Three sprung wheel stations hang under this plate, inside the track frame of an all-terrain wheelchair.

Lengths run forward from the drive axis; widths from the track's middle.
- Two steel side plates, 4 mm thick, have their inner faces 56 mm either side of the middle. They can be slotted to suit.
- Spring housings are held from below by M8 bolts on the middle line, in pairs 84 mm apart, centred at -113.7, 86.3 and 286.3 mm. Each housing's foot is 102 mm long.
- Rubber bump stops with M8 studs sit at -207.4, -7.4 and 192.6 mm. One stop may take 3,110 N upward, when half the laden chair, with a bump factor of two, lands on one station.
- Room lengthwise: -240 to 345 mm.
- There is no access for nuts above once the frame is closed.
- Mud collects here. Two are used per chair, 800 a year.

A bump stop pushes in the middle of a 112 mm span: 3,110 × 112 / 4 = 87 N·m if the edges only rest on the side plates. Between neighbouring slots the plate is 93 mm wide, or 77 after two bolt holes. At 8 mm thick that gives 106 MPa, comfortable for S355. At 5 mm it would be about 270 MPa.

Thickness also answers the missing nut access. All nine M8 holes are tapped straight into the plate, with one diameter of thread.

The plate is laser-cut, 570 mm long and 112 mm wide. Five 20 mm tabs a side reach through the side plates to their outer faces, which places the plate for welding. The threads are drilled and tapped in a jig.

Slots of 36 × 70 mm run across it. The two between the housings let mud fall through; three more above the housings save weight.

The part in FreeCAD (millimetres):

```python
"""Floor plate."""

import math
import FreeCAD as App
import Part
from FreeCAD import Vector


def sin(angle):
    return math.sin(math.radians(angle))


def cos(angle):
    return math.cos(math.radians(angle))


def ahead(point, angle, along, across=0):
    """The point that lies so far along a heading and so far to its left."""
    return (point[0] + along * cos(angle) - across * sin(angle), point[1] + along * sin(angle) + across * cos(angle))


PLATE = 4
HEAVY_PLATE = 8
BELT = 8
CLEAT_H = 14
WHEEL_D = 162
BOGIE_X, BOGIE_PITCH, BOGIE_Z = 4, 200, CLEAT_H + BELT + WHEEL_D / 2
BOGIES = [(BOGIE_X + k * BOGIE_PITCH, BOGIE_Z) for k in (-1, 0, 1)]
LEVER_L, LEVER_DROP, BOGIE_LIFT = 97, 32, 17
PIVOTS = [ahead(b, LEVER_DROP, LEVER_L) for b in BOGIES]
HOUSING_HOLES = 42
PLATE_OUT = 60  # outer faces of both side plates
PLATE_IN = PLATE_OUT - PLATE
FLOOR_X = (-232, 338)
FLOOR_TABS = (-150, -52, 48, 147, 250)
TAB = 20
BUMP_AT = [ahead(p, 180 + LEVER_DROP - BOGIE_LIFT, LEVER_L) for p in PIVOTS]
FLOOR_TAPS = [x + k * HOUSING_HOLES for x, _ in PIVOTS for k in (-1, 1)] + [x for x, _ in BUMP_AT]


def slot(x, length, width):
    """A slot across the plate, centred on y = 0."""
    r = width / 2
    y = length / 2 - r
    outline = Part.Wire([
        Part.LineSegment(Vector(x + r, -y, 0), Vector(x + r, y, 0)).toShape(),
        Part.Arc(Vector(x + r, y, 0), Vector(x, y + r, 0), Vector(x - r, y, 0)).toShape(),
        Part.LineSegment(Vector(x - r, y, 0), Vector(x - r, -y, 0)).toShape(),
        Part.Arc(Vector(x - r, -y, 0), Vector(x, -y - r, 0), Vector(x + r, -y, 0)).toShape(),
    ])
    return Part.Face(outline).extrude(Vector(0, 0, HEAVY_PLATE))


plate = Part.makeBox(FLOOR_X[1] - FLOOR_X[0], 2 * PLATE_IN, HEAVY_PLATE, Vector(FLOOR_X[0], -PLATE_IN, 0))
tabs = [Part.makeBox(TAB, 2 * PLATE_OUT, HEAVY_PLATE, Vector(x - TAB / 2, -PLATE_OUT, 0)) for x in FLOOR_TABS]
plate = plate.multiFuse(tabs).removeSplitter()

# mud falls through the first two; the housings close the other three from below, and these only save weight
slots = [slot(x, 70, 36) for x in [x + 71 for x, _ in PIVOTS[:2]] + [x for x, _ in PIVOTS]]
holes = [Part.makeCylinder(4, HEAVY_PLATE + 2, Vector(x, 0, -1)) for x in FLOOR_TAPS]
plate = plate.cut(slots + holes)

result = plate
Part.show(result)
```
